This end fitting joins a hydraulic cylinder's rod to a 30 mm pin in an underwater arm, and passes 14.8 kN either way while it swings on the pin. The rod is of stainless steel 316, 28 mm thick, with a shoulder, chamfered to 26 mm across, 50 mm from the pin's axis and an M16 stud 22 mm long; on the pin run two pressed-in bushes, 35 mm outside and 12 mm long with 2 mm flanges, in a fork 30.4 mm wide. The fork's roof lies 26 mm from the axis, no zinc anode reaches the fitting in the sea, and 36 are needed each year.

With no anode to protect it, the eye has to be of the rod's own steel, so that the two make no galvanic couple. I mill it from 316 plate.

Its thickness is 26 mm: with two 2 mm flanges it fills 30 mm of the 30.4 mm fork and leaves 0.2 mm of play on each side. The head is round, with a radius of 24 mm, so it clears the fork's roof by 2 mm at any angle.

Beside the 35 mm seat remain 2 × 6.5 × 26 = 338 mm², and 14.8 kN gives 44 MPa there.

The shank is 32 mm wide and 26 mm thick, so the rod's shoulder, 26 mm across inside its chamfer, seats fully: with 3 mm to spare on each side of its width, and just flush with the faces in its thickness. Its M16 thread is 24 mm deep, 2 mm more than the stud, so the shoulder seats before the stud bottoms. Radii of 12 mm lead from shank to head.

CAD program (OpenSCAD, mm):

```openscad
// Rod eye. Of the rod's own steel, since no anode reaches it. Its shank points to -y.

$fn = 96;
eps = 0.01;

ram_bush_d = 35;
eye_t = 26;
rod_eye_r = 24;
rod_eye_l = 50;
rod_stud = 22;
shank_w = 32;
neck_r = 12;
thread_d = 16;
core_d = 14;

// A blind thread, at its major diameter, with the tap drill's hole beyond it.
module tap(size, core, depth, drilled) {
    translate([0, 0, -eps]) {
        cylinder(d = size, h = depth + eps);
        cylinder(d = core, h = drilled + eps);
    }
}

module side() {
    difference() {
        offset(r = -neck_r) offset(delta = neck_r) {
            circle(rod_eye_r);
            translate([-shank_w / 2, -rod_eye_l]) square([shank_w, rod_eye_l]);
        }
        circle(d = ram_bush_d);
    }
}

difference() {
    linear_extrude(eye_t, center = true) side();
    translate([0, -rod_eye_l, 0]) rotate([-90, 0, 0])
        tap(thread_d, core_d, rod_stud + 2, rod_stud + 5);
}
```
